- Side wall of a hinged robot head, through which the controller is programmed with the head closed.
- Datum: the head's lower edge, at mid-depth.
- Front and rear walls, 2.7 mm thick, have their inner faces at ±30 mm. The front has two 5.4 mm notches centred at 15 mm height, 10.8 mm apart; the rear has one at 19 mm.
- Top plate: underside at 30 mm, five 5.3 mm fingers at 10.8 mm pitch.
- USB Mini-B socket: 5 mm to the rear, 11.1 mm up, its face 0.7 mm inside this wall. The plug's grip is 10.6 × 8.5 mm.
- The head turns about an axis 32.7 mm to the rear, at the lower edge. A fixed ring of 8.1 mm radius surrounds it, in this wall's plane.
- Load: handling only. Dry rooms.
- Yearly need: 500.

The socket's face lies behind the wall, so a hole for the metal plug alone would stop the grip before the plug is home. The window therefore takes the whole grip: 12 × 10.5 mm, with 0.7 mm each side and at least 0.6 mm above and below.

The wall is laser-cut from 2.7 mm MDF, which gives the window and the edge joints in one pass. It is 60 mm long and 32.7 mm high, so that it reaches to the outer face of the top plate, whose fingers enter five notches. Fingers 5.3 mm wide fill the notches in front and rear walls, with 0.1 mm for glue.

The fixed ring stands where the lower rear corner would be. An arc of 8.4 mm radius about the hinge axis removes that corner and keeps the same 0.3 mm gap at every angle of the head. The arc ends about 8 mm up the rear edge, well below the rear finger.

The model, in CadQuery:

```python
"""Head left side, lying flat on its inner face: from the brief's datum, X runs to the rear, Y up and Z outward."""

import cadquery as cq

T = 2.7  # thin MDF, a stock size in Korea; set to each batch of sheet, as the laser's kerf is
BOX_FINGER = 2 * T
GLUE_PLAY = 0.1  # comes off the width of each finger
RUN_PLAY = 0.3  # between pieces that move past each other
ROOM = 60
HEAD_H = 30
INNER, OUTER = ROOM / 2, ROOM / 2 + T
LONG_FINGERS, FRONT_FINGERS, REAR_FINGERS = 5, 2, 1
RING_R = 3 * T
USB_W, USB_H, USB_Y, USB_UP = 12, 10.5, 5, 11.5


def fingers(middle, count, width):
    """Rows of fingers, one sheet deep."""
    return (
        cq.Workplane("XY", origin=middle)
        .rarray(T, 2 * width, 1, count)
        .rect(T, width - GLUE_PLAY)
        .extrude(T)
    )


def notches(middle, count, width):
    """Rows of notches or slots that take the fingers."""
    return (
        cq.Workplane("XY", origin=middle)
        .rarray(2 * width, T, count, 1)
        .rect(width, T)
        .extrude(T)
    )


HEAD_REAR_ROW = (HEAD_H + RING_R) / 2

side = (
    cq.Workplane("XY")
    .box(2 * INNER, HEAD_H + T, T, centered=(True, False, False))
    .cut(notches((0, HEAD_H + T / 2, 0), LONG_FINGERS, BOX_FINGER))
    .union(fingers((-INNER - T / 2, HEAD_H / 2, 0), FRONT_FINGERS, BOX_FINGER))
    .union(fingers((INNER + T / 2, HEAD_REAR_ROW, 0), REAR_FINGERS, BOX_FINGER))
    .cut(cq.Workplane("XY").moveTo(OUTER, 0).circle(RING_R + RUN_PLAY).extrude(T))
    # passes a USB Mini-B plug, 10.6 x 8.5
    .cut(cq.Workplane("XY").moveTo(USB_Y, USB_UP).rect(USB_W, USB_H).extrude(T))
)

result = side
```
